- Mounting seat for a punching press on the end of a bench welded from steel tube with 5 mm walls.
- Datum: table level and the press's middle plane; plus is toward the rear.
- Bench: the tubes run along its end, their outer sides flush, down to 135 mm below table level. Their top lies 15 mm below it from +34 mm rearward, and 45 mm below it forward of that.
- Press: its mounting face stands 16 mm off the tubes. Its two ears, 24 mm thick and 29 mm wide, are centred at ±233.5 mm. M12 bolts sit 58 and 102 mm down in front, 20 and 102 mm down at the rear; a 10 mm dowel sits 80 mm down in each ear.
- A turning disc sweeps over the bench end forward of +10 mm, its underside 36 mm below table level.
- Load: an estimated 250 kg, centred about 105 mm before the mounting face. The punching force stays in the press.
- The die must be level with the table within 0.2 mm.
- 200 a year.

A tube wall of 5 mm is too thin to bolt a press to, and a welded frame is not flat enough to align one. I weld on a 20 mm plate of S235, cut by laser, and mill it down to 16 mm after welding, so that the weld's distortion is gone before the press is set. The screws' play in the ears lets the die be brought level with the table; only then are the dowel holes reamed, through the ears into the plate.

- **Thickness.** M12 x 40 screws get 13.5 mm of thread behind ear and washer, and the dowels 12 mm. The weight tips the stiff press about its lower edge, 115 mm down, so the upper screws are pulled in proportion to their levers of 57 and 95 mm: the rear one with about 250 x 9.81 x 105 x 95 / (57² + 95²) = 2.0 kN, the front one with 1.2 kN.
- **Stepped top.** Forward of +34 mm the plate ends 45 mm below table level, 9 mm under the disc. At the rear it rises to 1 mm below table level, because the upper bolt there is only 20 mm down, almost at the top of the rail. An 8 mm radius eases the inner corner.
- **Outline.** At 506 mm wide it reaches 5 mm past both ears, and its foot lies 123 mm down, on the lower tube.

The model, in CadQuery:

```python
"""Punch pad."""

import cadquery as cq

SIDES = (-1, 1)
BENCH_H = 850
TUBE = 60
LINTEL_Z = BENCH_H - TUBE  # underside of the upper rails
TABLE_T = 15
TABLE_Z = BENCH_H + TABLE_T
DIP_Y, DIP_H = (611, 1110), 30  # the right top rail is lowered here, under the die disc
PAD_T = 16
EAR_W = 29
PRESS_X, PRESS_Y, PRESS_LENGTH = 110, 1076, 438
BLOCK_Z = -115  # underside of the punch's block
SCREW_D = 12
DOWEL_D = 10


def ear_places(heights):
    return [(s * (PRESS_LENGTH + EAR_W) / 2, z) for s, row in zip(SIDES, heights) for z in row]


PUNCH_EAR_SCREWS = ear_places([(-58, -102), (-20, -102)])
PUNCH_DOWELS = ear_places([(-80,)] * 2)

half, foot, dip, step = PRESS_LENGTH / 2 + EAR_W + 5, BLOCK_Z - 8, LINTEL_Z + DIP_H - TABLE_Z, DIP_Y[1] - PRESS_Y

result = (
    cq.Workplane("YZ", origin=(PAD_T - PRESS_X, 0, 0))
    .polyline([(-half, foot), (half, foot), (half, -1), (step, -1), (step, dip), (-half, dip)])
    .close()
    .extrude(-PAD_T)
    .edges(cq.selectors.NearestToPointSelector((PAD_T / 2 - PRESS_X, step, dip)))
    .fillet(8)
    .pushPoints(PUNCH_EAR_SCREWS)
    .hole(SCREW_D)
    .pushPoints(PUNCH_DOWELS)
    .hole(DOWEL_D)
)
```
